A battery and load of up to 3 kg are strapped on the flat deck of a quadcopter, and this part keeps them from sliding. From its own middle, the strap slots' inner edges lie 16.7 mm to each side. Four screw heads, 5.7 mm across and 1.65 mm high, stand at (±14.5, -35) and (±16.5, 35), and the battery must not rest on them. Full thrust presses the load down with 82 N. The deck is smooth laminate, and the pad stays on it when the battery is changed. Flights are outdoors, between 0 and 40 °C. One goes on each of 2,000 aircraft a year.

Grip calls for rubber, and a tread calls for a mould. The pad is pressed, with the tread cut into the upper half of the mould, and its flat back takes adhesive.

At 27 x 60 mm it stays 3.2 mm inside the strap slots and about 2 mm short of the screw heads. It is 2 mm thick in all, so the battery rides 0.35 mm above those heads; even the 1.7 mm body without its tread is higher than they are.

The tread is 180 small pyramids with flat tops, 1.5 mm square at the foot and 0.3 mm high, set cornerwise at 3 mm pitch. They give edges in every direction. Their 45° sides let the rubber leave the mould freely. At full thrust the load on their tops is about 0.6 MPa.

CAD program (CadQuery, mm):

```python
"""Battery pad."""

import cadquery as cq

BATTERY_PAD_T = 2
BATTERY_PAD_W = 27
BATTERY_PAD_L = 60
BATTERY_PAD_R = 1
TREAD_PITCH, TREAD_W, TREAD_H, TREAD_DRAFT = 3, 1.5, 0.3, 45

columns, rows = BATTERY_PAD_W // TREAD_PITCH, BATTERY_PAD_L // TREAD_PITCH
pip = (
    cq.Workplane("XY")
    .rect(TREAD_W, TREAD_W)
    .extrude(TREAD_H, taper=TREAD_DRAFT)
    .rotate((0, 0, 0), (0, 0, 1), 45)
)
pips = (
    cq.Workplane("XY", origin=(0, 0, BATTERY_PAD_T - TREAD_H))
    .rarray(TREAD_PITCH, TREAD_PITCH, columns, rows)
    .eachpoint(lambda loc: pip.val().moved(loc))
)
pad = (
    cq.Workplane("XY")
    .rect(BATTERY_PAD_W, BATTERY_PAD_L)
    .extrude(BATTERY_PAD_T - TREAD_H)
    .edges("|Z")
    .fillet(BATTERY_PAD_R)
    .union(pips)
)

result = pad
```
